The hub joins the upright rotor shaft of a toy helicopter to a level axle that carries two blades. Both are cross-shaped, 4.8 mm over the tips with 1.8 mm arms, and both must be gripped so that they turn with the hub. Our moulds hold the axles and their holes to 0.01 mm.

From the centre of the level axle:
- the upright shaft comes from below and ends 3.7 mm under the centre;
- a bush on that shaft has its top 12.1 mm under the centre;
- the blades' roots begin 4.1 mm to each side.

Torque between the two is 124 N·mm at worst, when a child pushes a blade's tip and holds the drive. The child presses the hub on and pulls it off by hand. We make 500,000 kits a year, with one hub each.

Two axles at right angles that don't cut through each other give a T. The head is 7.8 mm long, 0.2 mm short of each blade's root, and has a cross hole right through. The foot reaches 11.9 mm below the centre, 0.2 mm above the bush, and has a blind socket that ends 3.6 mm under the centre. That leaves about 1.15 mm of wall between socket and head hole.

The shaft sits about 8 mm deep. Two of its arms bear on the socket's flanks: 124 / (2 × 2) = 31 N on each, over some 9 mm², is 3.4 MPa. ABS is ample.

Both holes are 0.04 mm tight on two opposite tips. The foot is slit between its flanges to soften its grip.

The hub is injection moulded, parted in the plane of the T. One slide cores the head and another the socket. Waists between the flanges keep the walls thin.

The model, in FreeCAD:

```python
"""Rotor hub. A T: the head along x for the hub axle, the slit foot along -y for the mast."""

import FreeCAD as App
import Part
from FreeCAD import Vector

U = 8
PLAY = 0.2
THICK = U - PLAY
THIN = THICK / 2
WIDTH = 7.4
BORE = 4.9
AXLE = 4.8
ARM = 1.8
ARM_FILLET = 0.4
GRIP = 0.04  # of an axle in a cross hole
LAND, SNUG = 0.6, 0.02  # a cross hole bears on the tips of two arms, and is snug on their flanks
RELIEF, RELIEF_FILLET = 2, 0.4  # its other slot clears the axle, so that the wall can spring oval
SLIT = 1
FLANGE = 1
WAIST = 6.7
WAIST_SLIT = THICK - 2 * (FLANGE + PLAY)
HUB_SOCKET = 8.3

X = Vector(1, 0, 0)
Y = Vector(0, 1, 0)
Z = Vector(0, 0, 1)


def relief_edges(room):
    """The edges along x on the flanks of the relief slot."""
    return [
        e
        for e in room.Edges
        if abs(e.tangentAt(e.FirstParameter).x) > 0.99
        and abs(abs(e.CenterOfMass.y) - RELIEF / 2) < 1e-4
    ]


def socket(mouth, depth):
    """The room of a cross socket along x, which grips along y over its whole depth."""
    start = Vector(mouth, 0, 0)

    def slot(width, height):
        return Part.makeBox(depth, width, height, Vector(mouth, -width / 2, -height / 2))

    lands = slot(U, LAND).cut(Part.makeCylinder((AXLE - GRIP) / 2, depth, start, X))
    room = slot(U, ARM + SNUG).fuse(slot(RELIEF, U))
    room = room.common(Part.makeCylinder(BORE / 2, depth, start, X)).removeSplitter()
    tips = [e for e in relief_edges(room) if abs(e.CenterOfMass.z) > ARM]
    room = room.makeFillet(RELIEF_FILLET, tips)
    corners = [e for e in relief_edges(room) if abs(e.CenterOfMass.z) < ARM]
    room = room.makeFillet(ARM_FILLET, corners)
    return room.cut(lands)


def cross_hole(length=THICK):
    """The room of a cross hole along x, through a layer."""
    return socket(-length / 2, length)


def saddle(start, length, width):
    """A layer of the head along x, round on top and straight down to the foot."""
    sides = Part.makePolygon([
        Vector(start, 0, -width / 2),
        Vector(start, -U / 2, -width / 2),
        Vector(start, -U / 2, width / 2),
        Vector(start, 0, width / 2),
    ])
    top = Part.Arc(
        Vector(start, 0, width / 2),
        Vector(start, width / 2, 0),
        Vector(start, 0, -width / 2),
    ).toShape()
    return Part.Face(Part.Wire(sides.Edges + [top])).extrude(X * length)


# The head: a waist between two flanges
head = saddle(-THIN, THICK, WAIST).multiFuse([
    saddle(-THIN, FLANGE, WIDTH),
    saddle(THIN - FLANGE, FLANGE, WIDTH),
])

# The foot: a block under the head, then a waist and an end flange
block_height = FLANGE + PLAY / 2
block = Part.makeBox(
    THICK, block_height, WIDTH, Vector(-THIN, -U / 2 - block_height, -WIDTH / 2)
)
waist = Part.makeCylinder(WAIST / 2, U / 2 + THIN, Vector(0, -U / 2, 0), -Y)
flange = Part.makeCylinder(WIDTH / 2, FLANGE, Vector(0, -U - THIN, 0), Y)

r = SLIT / 2
low = -U - WAIST_SLIT / 2 + r
high = -U + WAIST_SLIT / 2 - r
slit_outline = Part.Wire([
    Part.LineSegment(Vector(r, low, -U), Vector(r, high, -U)).toShape(),
    Part.Arc(Vector(r, high, -U), Vector(0, high + r, -U), Vector(-r, high, -U)).toShape(),
    Part.LineSegment(Vector(-r, high, -U), Vector(-r, low, -U)).toShape(),
    Part.Arc(Vector(-r, low, -U), Vector(0, low - r, -U), Vector(r, low, -U)).toShape(),
])
slit = Part.Face(slit_outline).extrude(Z * (2 * U))

result = (
    head.multiFuse([block, waist, flange])
    .removeSplitter()
    .cut(cross_hole())
    .cut(socket(-U - THIN, HUB_SOCKET).rotated(Vector(0, 0, 0), Z, 90))
    .cut(slit)
    .removeSplitter()
)
Part.show(result)
```
